The fixed jaw of a hand-held outside micrometer needs a support for its measuring disc. The disc is bought: carbide, 6.4 mm across and 2 mm thick, with a 2.96 mm pilot 1.2 mm long on its back, and its face must stand 4.2 mm in front of the jaw's machined seat. Behind that seat a 4.5 mm reamed hole runs square through 7.8 mm of steel; the load, straight toward the seat, is 10 N in use and 550 N if the gauge is forced, in an oily workshop, and 30,000 are needed a year.

The load pushes toward the seat, so a stepped pin can carry it on a shoulder and leave the adhesive unloaded. The head is 6.47 mm across and 2.2 mm long, which with the 2 mm disc gives the 4.2 mm asked for. Its shoulder has about 12 mm² on the seat, outside the chamfer at the hole's mouth, so even 550 N makes only about 44 MPa.

The shank is 4.46 mm, leaving 0.04 mm in the hole for adhesive, and at 7.4 mm long it ends 0.4 mm inside the jaw. A 3.1 mm socket, 1.5 mm deep, clears the pilot at its end, so the disc's back rests on the head's flat face.

Carbide takes the wear, so 23MnB4 bolt steel is hard enough at 38 HRC. A pin with a head suits cold heading, in two blows. After hardening, the shoulder and the disc's seat are ground parallel.

Heading and grinding leave a radius under the head, so the corner there has one of 0.2 mm, which is the most allowed. The hole's edge is only 0.02 mm from the shank, so in a plain hole this radius would ride on it and hold the shoulder about 0.1 mm off its seat. The jaw's designer is therefore asked for a 0.3 mm chamfer at the hole's mouth, which clears the radius.

CAD program (CadQuery, mm):

```python
"""Anvil. z runs from the shank's end, at 0, toward the disc; the shoulder that meets the jaw's seat is at z = 7.4."""

import cadquery as cq

FACE_D = 6.5
TIP_L = 2
PLAY = 0.03
BOND = 0.04
SHANK_D = FACE_D - PLAY
SOCKET_D = 3
PILOT_L = 1.2
ANVIL_SEAT = 4.5
HEAD_ROUND = 0.2  # under the head, at most; a 0.3 mm chamfer at the hole's mouth clears it
ARM_OUT = -12
ARM_IN = -3.8
ANVIL_X = ARM_IN - 0.4

ANVIL_SHANK = ANVIL_X - ARM_OUT - 0.4

top = ANVIL_SHANK - ANVIL_X - TIP_L
anvil = (
    cq.Workplane("XY")
    .circle((ANVIL_SEAT - BOND) / 2)
    .extrude(ANVIL_SHANK)
    .faces("<Z")
    .chamfer(0.3)
    .faces(">Z")
    .workplane()
    .circle(SHANK_D / 2)
    .extrude(top - ANVIL_SHANK)
    .faces("%CYLINDER")
    .faces("<Z")
    .edges(">Z")
    .fillet(HEAD_ROUND)
    .faces(">Z")
    .workplane()
    .hole(SOCKET_D + 0.1, PILOT_L + 0.3)
)

result = anvil
```
